A light plastic cab stands on the hinged lid of a field rover. Four lugs, two on each side, tie the cab's walls to the lid. Please design the lug.

The datum is the line where the cab's vertical wall meets the lid's flat top, at the lug's middle. The wall has an M3 thread 9 mm above the lid, square to the wall. The lid is 8 mm thick and has a 3.4 mm hole 8 mm out from the wall; an M3 screw comes up through it and stands 4 mm above the lid.

Jolts on rough ground load each lug with about 10 N in any direction. The lugs are in plain view and people brush past them, so no screw head should stick out. Outdoor use. 40 a year.

Two screws at right angles come within a few millimetres of each other, and that sets the shape. An upright plate, 13 wide and 8 thick with a round top, takes the screw into the cab's wall. Its head sits in a counterbore 2 mm deep, so it lies below the surface.

The screw from the lid is centred on the plate's outer face. A foot therefore runs on to 17 mm from the wall and slopes down from 5.8 mm. The blind hole for a brass insert is 4 across and 4.6 deep, which leaves over 1 mm of plastic above it and under the counterbore.

At 10 N, strength isn't a question. Printed in PETG on its foot, the lug needs no tooling, and its rounded top and slope leave nothing to catch on.

The model, in FreeCAD:

```python
"""Cab lug."""

import FreeCAD as App
import Part
from FreeCAD import Vector

X, Y, Z = Vector(1, 0, 0), Vector(0, 1, 0), Vector(0, 0, 1)
DECK_Z = 215  # top of the deck
LUG_Z, LUG_W, LUG_T, LUG_SINK = 224, 13, 8, 2
LUG_FOOT, LUG_FOOT_H, LUG_RAMP = 17, 5.8, (6.5, 4.6)
SCREW_D = 3
BUTTON_HEAD = 5.7  # ISO 7380
CLEARANCE = 3.4

eye_z = LUG_Z - DECK_Z
low_left, low_right = Vector(0, -LUG_W / 2, 0), Vector(0, LUG_W / 2, 0)
left, right = Vector(0, -LUG_W / 2, eye_z), Vector(0, LUG_W / 2, eye_z)
outline = Part.Wire([
    Part.makePolygon([left, low_left, low_right, right]),
    Part.Arc(right, Vector(0, 0, eye_z + LUG_W / 2), left).toShape()])
lug = Part.Face(outline).extrude(X * LUG_T)

points = [(LUG_T, 0), (LUG_FOOT, 0), (LUG_FOOT, LUG_FOOT_H - LUG_RAMP[1]), (LUG_FOOT - LUG_RAMP[0], LUG_FOOT_H), (LUG_T, LUG_FOOT_H)]
profile = Part.makePolygon([Vector(x, -LUG_W / 2, z) for x, z in points + points[:1]])
foot = Part.Face(profile).extrude(Y * LUG_W)
ramp_top = Vector(LUG_FOOT - LUG_RAMP[0], 0, LUG_FOOT_H)
foot = foot.makeFillet(LUG_FOOT_H, [e for e in foot.Edges if e.CenterOfMass.distanceToPoint(ramp_top) < 0.01])
lug = lug.fuse(foot).removeSplitter()

screw_hole = Part.makeCylinder(CLEARANCE / 2, LUG_T, Vector(0, 0, eye_z), X)
counterbore = Part.makeCylinder((BUTTON_HEAD + 0.5) / 2, LUG_SINK, Vector(LUG_T - LUG_SINK, 0, eye_z), X)
insert_hole = Part.makeCylinder((SCREW_D + 1) / 2, 4.6, Vector(LUG_T, 0, 0), Z)
lug = lug.cut(screw_hole).cut(counterbore).cut(insert_hole)

result = lug
Part.show(result)
```
